Two taper roller bearings, 30 x 55 x 17, carry a robot's wrist on a 30 mm pin. Your part sits on the pin between their inner rings and sets the preload.

With zero in the middle, the rings' facing ends lie at ±29, but the bearings' tolerances can change that gap by up to 0.64. Fitters will measure each gap with the bearings seated. The part must end up 0.03 shorter than what they find. The rings' end faces are 35.5 across; beyond that, the rollers turn.

The housing's bore is 45.5 from -22 to 22. The outer rings are pressed in first and narrow to 44.1, and the part has to go in and out past them. Until the pin arrives, nothing else holds it in line. One per robot, 150 a year.

No fixed length can suit every pair of bearings, so each tube is matched. It is turned from C45 to 58.9, which leaves 0.45 on each end, and the ends are ground to the measured gap less 0.03. For bearings of nominal width it finishes at 57.97.

The middle 44 mm is 43.5 across. That passes the outer rings' 44.1 and lies in the 45.5 bore with 1 mm all round, near enough to the axis for the pin to find its way through. The ends are necked to 37 to keep clear of the rollers. After grinding, their chamfers leave a face of 35.5, the same as the inner rings.

The 30.5 bore slides over the pin, so only the end faces decide the preload.

CAD program (FreeCAD, mm):

```python
"""Wrist distance tube."""

import FreeCAD as App
import Part
from FreeCAD import Vector

WRIST_BEARING = dict(bore=30, od=55, width=17, cup=13, roller=5.9, rollers=19, angle=15.996, lean=14.064, apex=-76.837, slant=87.448)  # 32006
CONE_W = 46
WRIST_CUP_W = CONE_W - WRIST_BEARING["width"]
WRIST_WAIST = 22

MATCHING_STOCK, MATCHING_EDGE = 0.45, 1.2  # on each end of a distance tube, as it is turned
WRIST_BLANK = WRIST_CUP_W + MATCHING_STOCK
WRIST_PIN_D = 30


def half_section(end_d, middle_d, bore_d, end, middle, edge):
    """Half section in the XZ plane, symmetric about z = 0, with each outside corner broken."""
    upper = [
        (bore_d / 2, end - edge),
        (bore_d / 2 + edge, end),
        (end_d / 2 - edge, end),
        (end_d / 2, end - edge),
        (end_d / 2, middle),
        (middle_d / 2 - edge, middle),
        (middle_d / 2, middle - edge),
    ]
    lower = [(r, -z) for r, z in reversed(upper)]
    points = [Vector(r, 0, z) for r, z in upper + lower]
    return Part.Face(Part.makePolygon(points + points[:1]))


end_d, middle_d = 37, 43.5

section = half_section(end_d, middle_d, WRIST_PIN_D + 0.5, WRIST_BLANK, WRIST_WAIST, MATCHING_EDGE)
tube = section.revolve(Vector(0, 0, 0), Vector(0, 0, 1), 360)
for z in (-WRIST_BLANK, WRIST_CUP_W):
    tube = tube.cut(Part.makeCylinder(middle_d / 2, MATCHING_STOCK, Vector(0, 0, z)))

result = tube
Part.show(result)
```
